A printer's cabinet has a narrow access opening in the wall beside its mast, and this cover closes it. The opening is 40 mm wide and 219 mm high, with M3 threads on its upright centreline, 10 mm above and 10 mm below it. Rollers on the moving carriage sweep past only 9 mm in front of that wall, so the cover and whatever holds it must stay well inside that gap. It carries no load, works indoors and is seldom taken off. The yearly number is 300.

The 9 mm gap to the passing rollers settles the form: a flat plate with no flange or handle. In 1.2 mm DC01 with M3 button screws, whose heads are 1.65 mm high, it stands out 2.85 mm and leaves about 6 mm.

It measures 56 x 255 mm with 5 mm corners. That laps the opening by 8 mm along the sides and 18 mm at the ends, where the two 3.4 mm screw holes sit 239 mm apart and 8 mm from the edge. Two screws are enough for a piece that carries nothing.

The laser cuts outline and holes in one go, and the cover is powder coated to match the cabinet.

The model, in CadQuery:

```python
"""Side cover, drawn where it sits in the printer: z is up, the wall's outer face is at x = -30 with the rollers on its -x side, and the opening's middle is at y = -70, z = 492.5."""

import cadquery as cq

CLEARANCE = {3: 3.4, 4: 4.5, 5: 5.5, 6: 6.6, 8: 9}
CAB_RECESS = -30
WALL = 1.2
SIDE_COVER = (-98, -42, 365, 620)
SIDE_COVER_SCREWS = [(-70, z) for z in (SIDE_COVER[2] + 8, SIDE_COVER[3] - 8)]

y0, y1, z0, z1 = SIDE_COVER

result = (
    cq.Workplane("YZ", origin=(CAB_RECESS - WALL, 0, 0))
    .center((y0 + y1) / 2, (z0 + z1) / 2)
    .rect(y1 - y0, z1 - z0)
    .extrude(WALL)
    .edges("|X")
    .fillet(5)
    .copyWorkplane(cq.Workplane("YZ", origin=(CAB_RECESS - WALL, 0, 0)))
    .pushPoints(SIDE_COVER_SCREWS)
    .circle(CLEARANCE[3] / 2)
    .cutThruAll()
)
```
